We need 50,000 caps a year to close the top of a pipette's plunger button, which is PC-ABS, and to give the thumb a comfortable face all day. The recess is 14.1 mm across and 1.5 mm deep; its floor is a ledge that runs inward to 12.4 mm across, and inside that the button is hollow, with the end of a steel rod 1.5 mm below the ledge. Users may lean 100 N on the cap, it gets wiped with 70% ethanol, and it must stay in place when the button is pulled off its rod.

A thumb rests here thousands of times, so the top is a plain shallow dome of 28 mm radius, with no mark or edge in the middle. The cap is 14 mm across, 0.05 mm a side smaller than its recess, and is glued in. Its rim is 1.6 mm high and ends just above the recess.

The rim stands on the ledge over about 33 mm², so 100 N presses there with only 3 MPa. The dome between is hollowed to about 1.4 mm thick. Under a thumb that covers it, bending comes to 3 × 3.35 × 100/(8π × 1.4²) = 20 MPa, well inside what PC-ABS bears. 

The cap is injection moulded in the button's plastic, which suits one glue for both. It is fed through a small pip under its middle, so the gate's mark stays hidden. The pip ends level with the rim's foot and clears the rod by 1.5 mm.

CAD program (OpenSCAD, mm):

```openscad
// Button cap.

$fn = 96;

CAP_R = 7;
CAP_IN = 1.5;
DOME_R = 28;

// Points of the short arc from a to b, clockwise, with radius r.
function radius_arc(a, b, r, steps = 24) =
    let (
        d = b - a,
        l = norm(d),
        c = (a + b) / 2 + [d[1], -d[0]] / l * sqrt(r * r - l * l / 4),
        from = atan2(a[1] - c[1], a[0] - c[0]),
        to = atan2(b[1] - c[1], b[0] - c[0])
    )
    [
        a,
        for (i = [1 : steps - 1])
            let (t = from + (to - from) * i / steps)
            c + r * [cos(t), sin(t)],
        b
    ];

union() {
    rotate_extrude()
        polygon(concat(
            radius_arc([0, CAP_IN + 1], [CAP_R, CAP_IN + 0.1], DOME_R),
            [[CAP_R, 0], [CAP_R - 1.2, 0], [CAP_R - 1.3, 0.5], [0, 1.1]]
        ));
    cylinder(h = CAP_IN, r1 = 0.5, r2 = 0.6);  // pip for the gate
}
```
